- Holds one lift motor on the nylon pod at a boom's end. Four per drone, 240 a year.
- Datum: motor axis on the pod's flat deck; y along the boom, toward the wing.
- Deck: a flat oval, 85 mm wide at the motor, from y -55 to +75. Square opening 58 x 58, corner radius 12, in a 2 mm wall. M3 inserts at x ±16, y ±39.
- Motor: base 66 across; four M4 threads on a 32 circle at 45°, screwed from below; four 9 mm air holes on a 30 circle at 0 and 90°; open centre with an 8.4 mm shaft clip.
- The motor's leads go down at y -40 in a nylon bush 10.8 across.
- Load: 75 N upward, 1.7 N m of torque.
- Cooling air comes up from the pod. Outdoors.

Between motor screws and deck screws the 75 N bends the plate with about 1 N m. At the weakest section, across the centre hole and two air holes, 40 mm of metal is left. With 3 mm of thickness that is 17 MPa, so strength is no issue in 6061. The thickness comes from the countersunk M3 heads, which go 1.7 mm deep.

Under the plate stands a square rim, 57.7 mm outside and 2 mm high. It drops into the deck's opening with 0.3 mm of play, centres the motor and backs up the four screws against its torque. The rim is why I mill the plate rather than cut it from sheet.

Four 11 mm holes lie under the motor's own air holes, and a fifth takes the lead bush. The outline is 74 x 96 mm with 30 mm corners, which keeps it on the deck all round. Black anodising protects it outdoors.

The part in build123d (millimetres):

```python
"""Motor plate."""

from build123d import *

PLAY = 0.3  # across the rim, in the deck's opening
CLEARANCE = {2: 2.4, 3: 3.4, 4: 4.5, 5: 5.5}
COUNTERSINK = 6.8  # ISO 10642 M3
DECK_OPENING = (58, 58, 12)
MOTOR_PLATE, MOTOR_PLATE_R, MOTOR_PLATE_SCREWS, PLATE_RIM = (74, 96, 3), 30, (32, 78), 2
PLATE_CENTRE_HOLE, VENT, PLATE_VENT_CIRCLE, PLATE_LEAD_Y = 12, 11, 30, -40
LIFT_BOLTS = 32
ORIGIN = Location()


def corners(size, at=ORIGIN):
    return [at * Pos(x * size[0] / 2, y * size[1] / 2, 0) for x in (-1, 1) for y in (-1, 1)]


def circle(d, count, start=45):
    return [Rot(0, 0, start + 360 * k / count) * Pos(d / 2, 0, 0) for k in range(count)]


def raised(places, by):
    return [place * Pos(0, 0, by) for place in places]


CUT = Mode.SUBTRACT


def pad(places, size, z0, z1, mode=Mode.ADD, radius=0):
    """A block of size[0] by size[1] from z0 to z1 at each place."""
    with BuildSketch(*(Plane(place) for place in raised(places, min(z0, z1)))) as plan:
        RectangleRounded(*size[:2], radius) if radius else Rectangle(*size[:2])
    extrude(plan.sketch, abs(z1 - z0), mode=mode)


rim = [side - PLAY for side in DECK_OPENING[:2]]
with BuildPart() as plate:
    pad([ORIGIN], MOTOR_PLATE, 0, MOTOR_PLATE[2], radius=MOTOR_PLATE_R)
    pad([ORIGIN], rim, -PLATE_RIM, 0, radius=DECK_OPENING[2])  # locates in the pod
    pad([ORIGIN], [side - 2 * PLATE_RIM for side in rim], -PLATE_RIM, 0, CUT, DECK_OPENING[2] - PLATE_RIM)
    Hole(PLATE_CENTRE_HOLE / 2)
    with Locations(*circle(LIFT_BOLTS, 4)):  # motor base, 4 x M4 on 32
        Hole(CLEARANCE[4] / 2)
    with Locations(*circle(PLATE_VENT_CIRCLE, 4, 0), (0, PLATE_LEAD_Y)):  # under the motor's own vents; its leads pass beside its base
        Hole(VENT / 2)
    with Locations(*corners(MOTOR_PLATE_SCREWS, Pos(0, 0, MOTOR_PLATE[2]))):
        CounterSinkHole(CLEARANCE[3] / 2, COUNTERSINK / 2, counter_sink_angle=90)

result = plate.part
```
